- Catches the lock of a mailbox's rear door, and carries the two stays that hold the open door level.
- Datum: the lock's axis, 30 mm below this part's underside; x is sideways.
- It is welded to the inside of the rear panel, directly above an opening 276 wide.
- A hook cam, 4.8 thick, turns in a plane whose middle is 24.5 inward of the panel. Locked, it stands upright: its neck spans x −11 to +1, and its hook reaches to x +11 above this part, with its underside 34.6 above the axis. It unlocks by swinging 90° toward −x, with an outer radius of 45.4.
- Two stay lugs, 24 wide, are welded below the ends, outer faces 250 apart. Their pins are 27 below the underside and 23.6 inward of the panel.
- Each stay pulls 129 N outward and 198 N down.
- Damp air. 1,500 a year.

The cam has to pass up through the bar and hook over it, so the bar needs a shelf with a slot and a leg to weld to the panel: an angle, 250 mm long, with a 42 mm shelf and a 25 mm leg.

The slot runs from x −39.5 to +3.5. At the right it clears the neck by 2.5 mm, and the hook still laps its end by 7.5. At the left the swinging tip reaches x −34 at the shelf's underside, so it clears by 5. The width of 7.2 leaves 1.2 each side of the cam.

The shelf is 3.4 mm galvanised steel, which also keeps its top 1.2 below the hook. The stays are the hard case. Each bends the shelf at its heel with about 7 N m; if only the last 24 mm of the shelf resists, that is 150 MPa against a yield of 140. The load should spread further, but this must be tested.

Laser cut, one bend, inner corners rounded to 4 mm for the owner's hands.

The part in CadQuery (millimetres):

```python
"""Lock bar. The origin is 30 above the lock's axis, at the shelf's underside and the panel's inner face; y points outward, z up."""

import cadquery as cq

T10, T14 = 3.4, 1.9  # 10 and 14 gauge
KNUCKLE_R = 3.2
LEAF_T = 1.5
REAR_GAP = 2 * KNUCKLE_R - LEAF_T - T10  # the shut door lies on a magnet strip, clear of the panel
BAR_L, BAR_H, BAR_D, BAR_R = 250, 25, 42, 4
LOCK_L = 28.6
TAIL_PLAY = 0.3
CAM_T = 4.8
CAM_THROAT = 1
CAM_PLAY = 1.2
CAM_END_PLAY = 2.5
CAM_SEAT = LOCK_L + TAIL_PLAY
SLOT_L, SLOT_W = 43, CAM_T + 2 * CAM_PLAY
SLOT_AT = (CAM_THROAT + CAM_END_PLAY - SLOT_L / 2, T10 + REAR_GAP + T14 - CAM_SEAT - CAM_T / 2)

bar = (
    cq.Workplane("YZ")
    .moveTo(-BAR_D, 0)
    .lineTo(-2 * T10, 0)
    .tangentArcPoint((0, 2 * T10), relative=False)
    .lineTo(0, BAR_H)
    .lineTo(-T10, BAR_H)
    .lineTo(-T10, 2 * T10)
    .tangentArcPoint((-2 * T10, T10), relative=False)
    .lineTo(-BAR_D, T10)
    .close()
    .extrude(BAR_L / 2, both=True)
)
slot = cq.Workplane("XY").center(*SLOT_AT).rect(SLOT_L, SLOT_W).extrude(T10)
bar = bar.cut(slot)
bar = bar.edges("|Z").edges("<Y").fillet(BAR_R)

result = bar
```
